Coolant mist must not enter a motor where its power connector is screwed on, and the joint has to reach IP65. The connector's flat flange, 56 mm square, is pulled down metal on metal by four M4 screws at the corners of a 44.5 mm square; below it, the motor's aluminium wall has a 40 mm hole with a round recess about it, 51.4 mm across and 1.6 mm deep, to take the seal. 1,000 seals are needed a year.

The recess sets the squeeze, since the flange closes on metal. A ring 2 mm thick is pressed to 1.6 mm, which is 20%, however hard the screws are tightened.

Rubber doesn't shrink in volume, so the ring needs room to spread. Its outside is 51 mm, 0.4 less than the recess, and it drops in without buckling. Its bore is 44 mm, which leaves 2 mm all round to the hole. When squeezed, the bore closes to about 42.6 mm and the rubber still stays clear of the hole's edge.

The band is 3.5 mm wide and lies wholly inside the four screws, so it needs no holes that could leak. Nitrile stands oil and coolant mist. A flat ring is cut from sheet with a steel-rule die.

CAD program (CadQuery, mm):

```python
"""Power gasket."""

import cadquery as cq

GASKET_T = 2
POWER = dict(x=27, flange=56, square=44.5, screw=4, shell=47, body=38)
RECEPTACLE_PLAY = 2
RING_GASKET_W, RING_GASKET_ROOM = 3.5, 2  # the ring under a receptacle, and its room to spread inward


def receptacle_seat(kind):
    """Diameters of the gasket's bore and outside."""
    hole = kind["body"] + RECEPTACLE_PLAY
    bore = hole + 2 * RING_GASKET_ROOM
    outside = bore + 2 * RING_GASKET_W
    return bore, outside


def make_washer(bore, outside, thickness):
    return cq.Workplane("XY").circle(outside / 2).circle(bore / 2).extrude(thickness)


kind = POWER

bore, outside = receptacle_seat(kind)

result = make_washer(bore, outside, GASKET_T)
```
